- Carries a two-bin squirrel feeder on a tree or fence and holds the lids' hinges. It must lie flat on the tree.
- Datum: middle of the front face's lower edge; z up.
- Two walls and a divider, each 15 mm thick with upright grain, meet the front face at x = ±107.5 and 0, up to z = 162. They take 3 × 35 mm screws.
- Two lid hinges: pins at z = 179.8. Their leaves lie on the front face up to z = 194.8, with holes at z = 188.8, x = ±45.75 and ±70.75, for 3 × 12 mm screws.
- Hanger: a bought keyhole bridge, 44 × 20 mm and 8 mm high, with holes 32 mm apart for M3 × 14 countersunk screws and lock nuts.
- The owner's screws are 4 mm. The feeder must not swing, and the bins can be reached from the front.
- Load: 73 N, hung from the keyhole.
- Carton: 260 mm wide, 240 mm high.
- Outdoors, wet and dry; 5,000 a year.

Wood movement decides this board.

- It is an edge-glued pine panel, 230 mm wide and 15 mm thick, with the grain across. With upright grain, 2% of swelling would push the walls' screws, 215 mm apart, 4.3 mm further apart.
- It now swells in height, while the walls do not. So the six countersunk screw holes lie in two rows, at z = 60 and 135, and the wood above and below is free.
- The top is an arc from 196 mm at the shoulders to 216 mm. That covers the hinge leaves and gives the hanger room in the middle.
- The hanger sits at z = 199 in a recess 50 × 21 mm and 8 mm deep, flush with the rear. The 7 mm of wood left is clamped by two M3 screws, each carrying about 36 N.
- Two 4.5 mm holes at z = 40, x = ±25 open into the bins and take the screws against swinging.

Recess, rear holes and outline are routed from behind. The hinge pilots and hanger holes in front are drilled in a jig.

The part in CadQuery (millimetres):

```python
"""Back board. Edge-glued panel, grain across. Origin: middle of the front face's lower edge."""

from math import cos, radians, tan
import cadquery as cq

BOARD = 15
WIDTH = 230
DEPTH = 108
SLOPE = 5  # of the walls' tops
FRONT_H = 152.5
SHOULDER_H = 196
CROWN_H = 216
SHOULDER_R = 2
WALL_X = (WIDTH - BOARD) / 2
LID_SLOPE = SLOPE + 0.5  # a lid rests on the walls' front corners; its heel stays clear as the back board shrinks
LID_GAP = 3  # between the lids, over the middle of the divider: room for both to swell in the rain
LID_W = (WIDTH - LID_GAP) / 2
LID_X = (WIDTH - LID_W) / 2
KNUCKLE_R = 2
LID_HOLE_OUT = 9
LID_HINGE_HOLES = [(u, LID_HOLE_OUT) for u in (-12.5, 12.5)]
LID_PIN_Y = DEPTH - KNUCKLE_R
LID_PIN_Z = FRONT_H + LID_PIN_Y * tan(radians(LID_SLOPE)) + (BOARD + KNUCKLE_R) / cos(radians(LID_SLOPE))
HINGE_PILOT_D, HINGE_PILOT_DEPTH = 2, 11.5
BODY_SCREW_D = 3
CLEAR_D = 3.5
SINK_D = 2 * BODY_SCREW_D
BACK_SCREW_Z = (60, 135)  # close together: above and below them the back is free to swell and shrink
BACK_SCREWS = [(x, z) for x in (-WALL_X, 0, WALL_X) for z in BACK_SCREW_Z]
BACK_PILOTS = [(x + u, LID_PIN_Z + v) for x in (-LID_X, LID_X) for u, v in LID_HINGE_HOLES]
HANGER_Z = 199
HANGER_X = (-16, 16)
BRIDGE_H = 8
RECESS_L, RECESS_H, RECESS_R = 50, 21, 3.5  # as deep as the bridge is high
M3_HEAD_D = 5.6
FIXING_D = 4.5
FIXINGS = [(x, 40) for x in (-25, 25)]
FRONT = cq.Workplane("XZ")
REAR = cq.Workplane("ZX", origin=(0, BOARD, 0))  # local coordinates are (z, x)

outline = (
    cq.Workplane("XZ")
    .moveTo(-WIDTH / 2, 0)
    .lineTo(WIDTH / 2, 0)
    .lineTo(WIDTH / 2, SHOULDER_H)
    .threePointArc((0, CROWN_H), (-WIDTH / 2, SHOULDER_H))
    .close()
)
recess = (
    cq.Workplane("XZ", origin=(0, BOARD, HANGER_Z))
    .rect(RECESS_L, RECESS_H)
    .extrude(BRIDGE_H)
    .edges("|Y")
    .fillet(RECESS_R)
)

back = outline.extrude(-BOARD).edges("|Y").edges(">Z").fillet(SHOULDER_R)
back = back.copyWorkplane(FRONT).pushPoints(FIXINGS).hole(FIXING_D)
back = back.cut(recess)
back = back.copyWorkplane(REAR).pushPoints([(z, x) for x, z in BACK_SCREWS]).cskHole(CLEAR_D, SINK_D, 90)
back = back.copyWorkplane(FRONT).pushPoints([(x, HANGER_Z) for x in HANGER_X]).cskHole(CLEAR_D, M3_HEAD_D, 90)
back = back.copyWorkplane(FRONT).pushPoints(BACK_PILOTS).hole(HINGE_PILOT_D, HINGE_PILOT_DEPTH)

result = back
```
